- Job: visible front half of a small robot's upper arm. It encloses half of the shoulder roll drive and carries the elbow's free-running side.
- Datum: roll axis and seam plane; the elbow axis lies 73 mm down the arm.
- Drive: 24.7 mm wide, 32 deep, its tail 32.9 below the axis. M2 threads at ±10.25 across and 29 down, on lands 14.5 in front of the seam. A 13 mm boss surrounds the axis.
- Elbow idler: disc 20 mm across with flats 17 apart, 19.4 to 22.4 in front of the seam.
- Forearm: 36.4 mm deep, radius 19.5 about the elbow, swings 90° each way.
- Shoulder fork: its cheek lies 19.4 in front of the seam, radius 22.5. A lead with its plug enters from there. A second lead, 3.9 mm wide, runs on from the drive to the forearm and passes the end wall at the seam.
- Load: 1.86 N m drive stall, shared with the rear half.
- Indoors, glossy white; 20,000 a year.

The drive itself can join the two halves. Its screws lie 31 mm from the axis, so at stall each of four takes only 1.86 / (4 x 0.031) = 15 N. Moulded ABS with 2 mm walls is enough and gives the gloss.

Two M2 screws pass from the front into the drive, with 1.8 mm of plastic under their heads. A 13.2 mm bore fits the drive's boss.

At the shoulder the shell is 18.2 mm high, 1.2 mm below the fork's cheek. Past that cheek it swells to 28.5 mm, which makes room for the elbow's own cheek. There a pocket with two flats keeps the idler from turning, and four ribs back it.

The shell's end wall stops 2 mm short of the forearm, and the cheek is open on both sides for the 90° swings. An opening about 11 mm wide above the roll axis lets lead and plug in.

CAD program (build123d, mm):

```python
"""Upper arm front."""

import math
from functools import cache
from build123d import *

UPPER_ARM = 73
WALL = 2
DRAFT, CORE_DRAFT = 2, 0.75  # outer faces; ribs, bosses and seats
LEAD_IN = 0.4
WELL_BOSS_D, WELL_D, CLEAR_D = 7, 4.5, 2.4  # sunk heads of M2 and 2.2 screws
CORE_D = 1.3
LEAD_W, LEAD_NOTCH = 3 * CORE_D, 2.7  # a servo lead's width, and half the height of its notch
GRIP, GRIP_T, GRIP_MOUTH = CORE_D - 0.2, 1.15, 1  # a slot that pinches a lead, the rib that has it, and its lead-in
SERVO_W = 24.7
SERVO_NOSE = SERVO_W / 2
SERVO_FACE = 16
SERVO_LAND = 14.5
SERVO_HOLES = [(-10.25, -29), (10.25, -29)]  # M2, on both lands
SERVO_SEAT = 16.3
SERVO_BOSS_D = 13
SERVO_PLAY = 0.2
HORN_D = 20
HORN_FLATS = 17
HORN_T = 3
HORN_PCD = 14
HORN_HOLES = [(x * HORN_PCD / 8 ** 0.5, y * HORN_PCD / 8 ** 0.5) for x in (-1, 1) for y in (-1, 1)]
CASE_HALF = SERVO_FACE + SERVO_PLAY + WALL  # a shell round a servo
CHEEK_IN = CASE_HALF + 1.2  # inner face of every fork
HORN_TOP = CHEEK_IN + HORN_T
HORN_SEAT = HORN_TOP + WALL  # heads of the horn screws
ARM_OUTLINE = [(0, 0, 17.5), (0, -UPPER_ARM, 21)]
ARM_SIDE = [(30, CASE_HALF, 0), (-22, CASE_HALF, 10), (-44, 28.5, 22), (-110, 28.5, 0)]
ARM_EDGE, ARM_DRAFT, ELBOW_THROAT = 4.5, 3, -UPPER_ARM + 21.5
ARM_PORT = [(0, 12.2, 2.5), (-4.6, 12.6, 1), (-4.6, 10, 1), (4.6, 10, 1), (4.6, 12.6, 1)]  # under the fork's front cheek; a lead's plug passes it
FLANK_GRIP, ELBOW_GRIP, GRIP_Z = 14.3, (9, -37), 4  # places of the leads in the arm's grips
ARM_RIB = -14


def belt(circles, inset=0.0, z=0.0):
    """The face inside a belt drawn round circles (x, y, radius), moved in by inset."""
    rims = [(Vector(x, y, z), r - inset) for x, y, r in circles]
    normals = []
    for (a, ra), (b, rb) in zip(rims, rims[1:] + rims[:1]):
        turn = math.atan2((b - a).Y, (b - a).X) - math.acos((ra - rb) / (b - a).length)
        normals.append(Vector(math.cos(turn), math.sin(turn)))
    edges = []
    for k, (centre, r) in enumerate(rims):
        before, after, (next_centre, next_r) = normals[k - 1], normals[k], rims[(k + 1) % len(rims)]
        edges.append(Edge.make_tangent_arc(centre + before * r, Vector(-before.Y, before.X), centre + after * r))
        edges.append(Edge.make_line(centre + after * r, next_centre + after * next_r))
    return Face(Wire(edges))


def oblong(x0, x1, y0, y1, r):
    """The outline of a rectangle with round corners."""
    return [(x1 - r, y1 - r, r), (x0 + r, y1 - r, r), (x0 + r, y0 + r, r), (x1 - r, y0 + r, r)]


def centred(w, h, r, x=0, y=0):
    return oblong(x - w / 2, x + w / 2, y - h / 2, y + h / 2, r)


def pad(outline, z0, z1, inset=0.0, draft=DRAFT, edge=0.0):
    """An outline at z0, drawn up to z1 with draft, its top edge rounded."""
    with BuildPart() as block:
        extrude(belt(outline, inset, z0), z1 - z0, dir=(0, 0, 1), taper=draft)
        if edge:
            fillet(block.faces().sort_by(Axis.Z)[-1].edges(), edge)
    return block.solid()


def hanging(outline, z0, z1, inset=0.0, draft=CORE_DRAFT, edge=0.0):
    """A pad that has its outline at z0 and grows toward z1: a rib under a wall, or a recess sunk from above."""
    return pad(outline, -z1, -z0, inset - (z1 - z0) * math.tan(math.radians(draft)), draft, edge).mirror(Plane.XY)


def roof(side, inset=0.0, nose=False):
    """All that lies under a side view given as (y, height, blend); with nose, its lower end is round about the origin."""
    points = [(y, h - inset) for y, h, _ in side]
    with BuildPart() as under:
        with BuildSketch(Plane.YZ) as view:
            with BuildLine():
                if nose:
                    (y, h), r = points[-2], points[-1][1]
                    turn, stop = math.atan2(h, y) + math.acos(r / math.hypot(y, h)), math.radians(180 - DRAFT)
                    points[-1] = (r * math.cos(turn), r * math.sin(turn))
                    end = (r * math.cos(stop), r * math.sin(stop))
                    RadiusArc(points[-1], end, -r)
                    Polyline(end, (r / math.cos(stop), 0), (points[0][0], 0), *points)
                else:
                    Polyline((points[-1][0], 0), (points[0][0], 0), *points, close=True)
            make_face()
            for corner, (_, _, blend) in zip(points, side):
                if blend:
                    fillet(view.vertices().sort_by_distance(corner)[0], blend)
        extrude(amount=100, both=True)
    return under.solid()


def crowned(outline, side, edge, inset=0.0, draft=DRAFT, nose=False):
    """A half body from its front outline and its side view, rounded where the two meet."""
    with BuildPart() as half:
        add(pad(outline, 0, max(h for _, h, _ in side) + 1, inset, draft))
        add(roof(side, inset, nose), mode=Mode.INTERSECT)
        crown = [f for f in half.faces() if abs(f.normal_at().X) < 1e-6 and f.center().Z > 0.1 and (f.normal_at().Z > 0.1 or f.center().Z < 1)]
        rim = [e for f in crown for e in f.edges() if e.center().Z > 0.01 and sum(e in g.edges() for g in crown) == 1]
        fillet(rim, edge - inset)
    return half.solid()


def turned(profile, at=(0, 0)):
    """A solid of revolution about z from (radius, z) points."""
    with BuildPart() as body:
        with BuildSketch(Plane.XZ.shift_origin((at[0], 0, 0)).offset(-at[1])):
            with BuildLine():
                Polyline(*profile, close=True)
            make_face()
        revolve(axis=Axis((*at, 0), (0, 0, 1)))
    return body.solid()


PIN_TAPER = math.tan(math.radians(CORE_DRAFT))


def boss(at, d, z0, z1=70):
    """A round boss that is d across at its free end z0."""
    return turned([(0, z0), (d / 2, z0), (d / 2 + abs(z1 - z0) * PIN_TAPER, z1), (0, z1)], at)


def well(at, z0, seat, top=70, d=WELL_D, clear=CLEAR_D):
    """A screw's clearance hole from z0 to its seat, and the well of its head."""
    return turned([(0, z0 - 0.1), (clear / 2, z0 - 0.1), (clear / 2, seat), (d / 2, seat), (d / 2 + (top - seat) * PIN_TAPER, top), (0, top)], at)


def rib(x0, x1, y0, y1, z0=0, z1=40):
    return hanging(oblong(x0, x1, y0, y1, 0.4), z0, z1, draft=0.6)


def window(outline, top=CHEEK_IN, parting=0):
    """An opening that runs out through the parting plane."""
    return pad(outline, parting - 2, top, draft=CORE_DRAFT)


def notch(x, y, w=5, h=8):
    return window(centred(w, h, 1, x, y), LEAD_NOTCH)


def servo_seat(at=Location(), screws=True):
    """Bosses and holes by which a half shell holds a servo: two screws, and a bore for the servo's own boss."""
    bosses = [at * boss(hole, WELL_BOSS_D - 0.4, SERVO_LAND) for hole in SERVO_HOLES] if screws else []
    r = SERVO_BOSS_D / 2 + SERVO_PLAY / 2
    holes = [turned([(0, SERVO_FACE), (r + 0.6, SERVO_FACE), (r, SERVO_FACE + 0.6), (r, CHEEK_IN), (0, CHEEK_IN)])]
    return bosses, [at * hole for hole in holes + [well(hole, SERVO_LAND, SERVO_SEAT) for hole in SERVO_HOLES if screws]]


def grip_slot(leads=1):
    """The slot that pinches leads which run along y through the origin; they are pressed in from -z."""
    half, r = leads * LEAD_W / 2 + 0.1, GRIP / 2
    side = [(r - half * PIN_TAPER, half), (r + half * PIN_TAPER, -half), (r + LEAD_IN, -half - GRIP_MOUTH - 0.2)]
    with BuildPart() as slot:
        with BuildSketch(Plane.XZ):
            Polygon(*side[::-1], *[(-x, z) for x, z in side], align=None)
        extrude(amount=1.5, both=True)
    return slot.solid()


def lead_grip(x0, x1, leads=1, root=40):
    """Strain relief: a rib from x0 to x1 with such a slot."""
    return rib(x0, x1, -GRIP_T / 2, GRIP_T / 2, -leads * LEAD_W / 2 - GRIP_MOUTH, root) - grip_slot(leads)


def side_grips(x, y):
    """A lead's grip on each side wall of an arm. At FLANK_GRIP they reach the servo's flanks, and locate it."""
    return [Pos(s * x, y, GRIP_Z) * Rot(0, 0, 90 - 90 * s) * lead_grip(SERVO_NOSE + SERVO_PLAY - FLANK_GRIP, 15) for s in (-1, 1)]


def horn_shape(z0, z1, grow=0.0, draft=0.0):
    """The outline of horn and idler: a disc with two flats."""
    with BuildPart() as shape:
        with BuildSketch(Plane.XY.offset(z0)):
            Circle(HORN_D / 2 + grow)
            Rectangle(2 * HORN_D, HORN_FLATS + 2 * grow, mode=Mode.INTERSECT)
        extrude(amount=z1 - z0, taper=draft)
    return shape.solid()


def cheek_seat(top, driven, at=Location()):
    """Boss and holes by which a fork's cheek, top high, takes a horn with four screws, or an idler in a thin ring, on four ribs."""
    ring = horn_shape(-36, -CHEEK_IN, 1.9 if driven else 1.5, CORE_DRAFT).mirror(Plane.XY)
    pocket, lead_in = horn_shape(CHEEK_IN - 1, HORN_TOP if driven else top - WALL, 0.1, CORE_DRAFT), horn_shape(CHEEK_IN - 0.3, CHEEK_IN + 0.4, 0.7, 45)
    if driven:
        holes = [pocket] + [pad(centred(w, h, 1), HORN_TOP - 1, top - WALL, draft=CORE_DRAFT) for w, h in ((HORN_D - 1.5, 3), (3, HORN_FLATS - 1))]
        holes += [boss((0, 0), 6.6, top - WALL, HORN_TOP - 1)] + [well(hole, HORN_TOP, HORN_SEAT) for hole in HORN_HOLES]
    else:
        holes = [pocket - [turn * rib(HORN_PCD / 2 - 0.5, HORN_D, -0.5, 0.5, HORN_TOP) for turn in PolarLocations(0, 4)]]
    return at * ring, [at * hole for hole in (lead_in, *holes)]


@cache
def upper_arm_skin(inset=0.0):
    return crowned(ARM_OUTLINE, ARM_SIDE, ARM_EDGE, inset, ARM_DRAFT)


driven = False

bosses, holes = servo_seat()
grips = side_grips(FLANK_GRIP, ARM_RIB) + (side_grips(*ELBOW_GRIP) if driven else [])
seat, seat_holes = cheek_seat(ARM_SIDE[-1][1], driven, Pos(0, -UPPER_ARM))
with BuildPart() as arm:
    add(upper_arm_skin())
    add(upper_arm_skin(WALL) - [seat, rib(-30, 30, ELBOW_THROAT, ELBOW_THROAT + WALL - 0.4), *bosses, *grips], mode=Mode.SUBTRACT)
    add(window(oblong(-40, 40, -120, ELBOW_THROAT + 0.1, 2)), mode=Mode.SUBTRACT)
    add(notch(0, ELBOW_THROAT, 18), mode=Mode.SUBTRACT)
    if not driven:
        add(pad(ARM_PORT, SERVO_FACE - 4, CHEEK_IN, draft=CORE_DRAFT), mode=Mode.SUBTRACT)
    add(holes + seat_holes, mode=Mode.SUBTRACT)

result = arm.part
```
